In a drone's outrunner motor this ring holds fourteen magnets and closes their magnetic circuit. Each magnet is 3.7 mm wide, 1.1 mm thick and 4.2 mm high, weighs 0.126 g and is bonded in from below, with its outer face on a 22.56 mm circle; the field there is about 0.85 T. Taking heights from the motor's mounting face, the magnets lie from 3.6 to 7.8 mm. An aluminium cap with a 22.64 mm spigot enters from above and stops the ring at 8.5 mm. Sleeved motor leads pass underneath, up to 2.5 mm high. The ring turns at up to 50,400 rpm (3,000 rpm/V, unloaded, on a fully charged pack of 16.8 V) in open, dry air, and has room out to 28 mm in diameter. Yearly need: 6,000.

The wall comes from the magnetic flux. Half a magnet's width sends its flux each way round the ring: 1.85 mm x 0.85 T through a 1.0 mm wall gives 1.6 T. A 0.8 mm wall would reach 2.0 T, about where steel saturates. So the bore is 22.6 mm and the outside 24.6 mm.

Speed loads the ring only lightly. At 50,400 rpm each magnet pulls outward with 38 N. That adds 15 MPa round the ring, and the ring's own mass adds 30 MPa.

I turn it from free-cutting steel tube, which is magnetic and quick to machine, and plate it against rust.

It is 5.6 mm high. The lower edge at 2.9 mm clears the leads by 0.4 mm and leaves a ledge of 0.7 mm below the magnets, where balancing putty can sit. A 0.2 mm lead-in starts the cap's spigot at the top, and a longer one, 0.15 x 0.5 mm, guides the magnets in from below.

The model, in build123d:

```python
"""Rotor ring."""

from build123d import *

BELL_D = 24.6
RING_Z, RING_H, RING_BORE, RING_LEAD, RING_MOUTH = 2.9, 5.6, 22.6, 0.2, (0.15, 0.5)  # its wall carries the magnets' flux from pole to pole

bore, top = RING_BORE / 2, RING_Z + RING_H
with BuildPart() as ring:
    with BuildSketch(Plane.XZ):  # lead-ins for the cap above and for the magnets below
        Polygon((bore + RING_MOUTH[0], RING_Z), (BELL_D / 2, RING_Z), (BELL_D / 2, top), (bore + RING_LEAD, top), (bore, top - RING_LEAD), (bore, RING_Z + RING_MOUTH[1]), align=None)
    revolve(axis=Axis.Z)

result = ring.part
```
